Design the part that ties a drone's frame plate to one bar of the ball-shaped cage around it. With the datum on the plate's underside at an M2 hole, the plate tip is 2.5 mm thick and 8 mm wide and ends 4.8 mm outward; the bar runs across that end, 5.4 mm wide and 4.6 mm deep, with its centre 7.7 mm outward and 3.8 mm up, its upper and lower sides leaning 26.6° downward toward the outside, its inner and outer faces only 10° off upright with their tops outward, and its two outer edges rounded to 2.3 mm. An M2 screw comes from below, and its nut, 4 mm across flats, should not need a spanner. A flat landing puts about 30 N on the part vertically, and a side blow can push the bar toward the plate with 150 N. It is pushed over the bar by hand before the plate goes in; 10,000 a year.

One screw has to hold both plate and bar, so the part is a hairpin: a loop round the bar, with two tabs that lie on the plate's faces. Tightening the screw draws the tabs onto the plate and the jaws onto the bar. Each jaw is drawn 0.15 mm into the bar, so the grip is sure. In a side blow the bar comes to rest on the plate's end, and the loop is spared.

PA6 lets the loop open over the bar. It is 1.1 mm thick and 9.4 mm wide, and spreading it is estimated to take 9 N. Ramps 4 mm long inside both tabs widen the mouth to 4.9 mm, so the bar starts in easily.

The tabs are 1.5 mm thick. Two ridges on the upper one, 4.2 mm apart, keep the nut from turning. The moulding parts across its middle with 0.5° of draft each way, and a side pin forms the screw hole.

CAD program (build123d, mm):

```python
"""Cage clamp. A hairpin round a cage bar; its screw draws both tabs onto the plate's tip, and so the jaws onto the bar. X points out of the ball."""

import math
from build123d import *

def sin(degrees):
    return math.sin(math.radians(degrees))


def cos(degrees):
    return math.cos(math.radians(degrees))


def tan(degrees):
    return math.tan(math.radians(degrees))


DRAFT = 1
FINE_DRAFT = 0.5
M2_CLEAR = 2.2
LEAD_IN = 0.3  # chamfer where one piece enters another
BALL_R = 100
RING_TILT = math.degrees(math.atan(2))  # between the axes of two neighbouring faces of the cage, a dodecahedron
BAR_DEPTH = 4.6
BAR_EDGE_R = 2.3
WINDOW = 25.4
RING = 30.8
OUTLINE_Z = 92  # from the ball's centre along a face's axis; here the bar's sides lie WINDOW and RING off that axis
PLATE_T, PLATE_LOW = 2.5, -20.5
CLAMP_R = 88.5
TIP_OUT = 4.8
CLAMP_W, CLAMP_WALL, CLAMP_TAB, CLAMP_REACH, CLAMP_NOSE_R = 9.4, 1.1, 1.5, 7, 3
MOUTH_L, MOUTH_UP, MOUTH_DOWN = 4, 1.7, 0.7  # ramps in both tabs, which open the mouth to 4.9 mm, enough for the bar's rounded edges to start in
JAW_ROOT, JAW_R = 2.6, 0.6  # from here the upper jaw rises straight to the bar's top, so that the bar has no throat to pass
CLAMP_GRIP = 0.15  # each jaw is drawn this far into the bar
NUT_AF = 4
NUT_RIDGE = 1.2


def bar_section():
    """The cage bar, cut at its middle and narrowed by the jaws' grip; the origin is on the screw's axis at the plate's underside."""
    corners = []
    for across, way, radius in ((WINDOW, -1, BALL_R + 0.04), (RING, 1, BALL_R + 0.04), (RING, 1, BALL_R - BAR_DEPTH), (WINDOW, -1, BALL_R - BAR_DEPTH)):
        high = math.sqrt(radius ** 2 - across ** 2)
        across -= way * (CLAMP_GRIP + (high - OUTLINE_Z) * tan(DRAFT))
        corners.append((high * sin(RING_TILT) + across * cos(RING_TILT) - CLAMP_R, across * sin(RING_TILT) - high * cos(RING_TILT) - PLATE_LOW))
    with BuildSketch() as section:
        Polygon(*corners, align=None)
        fillet(section.vertices().sort_by(Axis.X)[2:], BAR_EDGE_R)
    return section.sketch


def tangent_line(a, ra, b, rb):
    """A point and the direction of the line that touches two circles on the right of the way from a to b."""
    way = (b - a).normalized().rotate(Axis.Z, math.degrees(math.asin((ra - rb) / (b - a).length)))
    return a + way.rotate(Axis.Z, -90) * ra, way


def clamp_loop(grow):
    """The room in a clamp's loop: taut from the end of the plate's tip, round the bar, to the upper jaw's root."""
    bar_face = bar_section()
    crown = [(e.arc_center, BAR_EDGE_R + grow) for e in bar_face.edges().filter_by(GeomType.CIRCLE).sort_by(Axis.Y)]
    corner = Vector(bar_face.vertices().sort_by(Axis.Y)[-1])
    rounds = [(Vector(TIP_OUT, 0), grow), *crown, (corner + Vector(0.6, -0.8) * JAW_R, JAW_R + grow), (Vector(JAW_ROOT, PLATE_T), grow)]
    sides = [tangent_line(*a, *b) for a, b in zip(rounds, rounds[1:])]
    corners = [p + u * ((q - p).cross(v).Z / u.cross(v).Z) for (p, u), (q, v) in zip(sides, sides[1:])]
    with BuildSketch() as loop:
        Polygon(sides[0][0], *corners, rounds[-1][0] + sides[-1][1].rotate(Axis.Z, -90) * grow, align=None)
        for point, (_, radius) in zip(corners, rounds[1:]):
            fillet(loop.vertices().sort_by_distance(point)[0], radius)
    return loop.sketch


def clamp_section():
    top, ridge, nose = PLATE_T + CLAMP_TAB, NUT_AF / 2 + 0.1, -CLAMP_REACH
    with BuildSketch() as section:
        add(clamp_loop(CLAMP_WALL))
        Polygon((nose, LEAD_IN - CLAMP_TAB), (nose + 2 * LEAD_IN, -CLAMP_TAB), (TIP_OUT + 1, -CLAMP_TAB), (TIP_OUT + 4, 0.9), (TIP_OUT, top + NUT_RIDGE),
                (ridge, top + NUT_RIDGE), (ridge, top), (-ridge, top), (-ridge, top + NUT_RIDGE),  # two ridges hold the nut
                (nose + 1.5, top + NUT_RIDGE), (nose, top + NUT_RIDGE - 0.3), align=None)
        add(clamp_loop(0), mode=Mode.SUBTRACT)
        Polygon((nose, -MOUTH_DOWN), (nose + MOUTH_L, 0), (TIP_OUT, 0), (TIP_OUT, top), (JAW_ROOT / 2, PLATE_T), (nose + MOUTH_L, PLATE_T), (nose, PLATE_T + MOUTH_UP),
                align=None, mode=Mode.SUBTRACT)
    return section.sketch


with BuildPart() as clamp:
    extrude(Plane.XZ * clamp_section(), CLAMP_W / 2)
    draft(clamp.faces().filter_by(Axis.Y, reverse=True), Plane.XZ, FINE_DRAFT)
    mirror(about=Plane.XZ)
    with BuildSketch():
        with Locations((-CLAMP_REACH - 0.1, 0)):
            RectangleRounded(4 * CLAMP_REACH, CLAMP_W + 0.2, CLAMP_NOSE_R, align=(Align.MIN, Align.CENTER))
    extrude(amount=2 * CLAMP_REACH, both=True, mode=Mode.INTERSECT)
    Cylinder(M2_CLEAR / 2, 2 * CLAMP_REACH, mode=Mode.SUBTRACT)

result = clamp.part
```
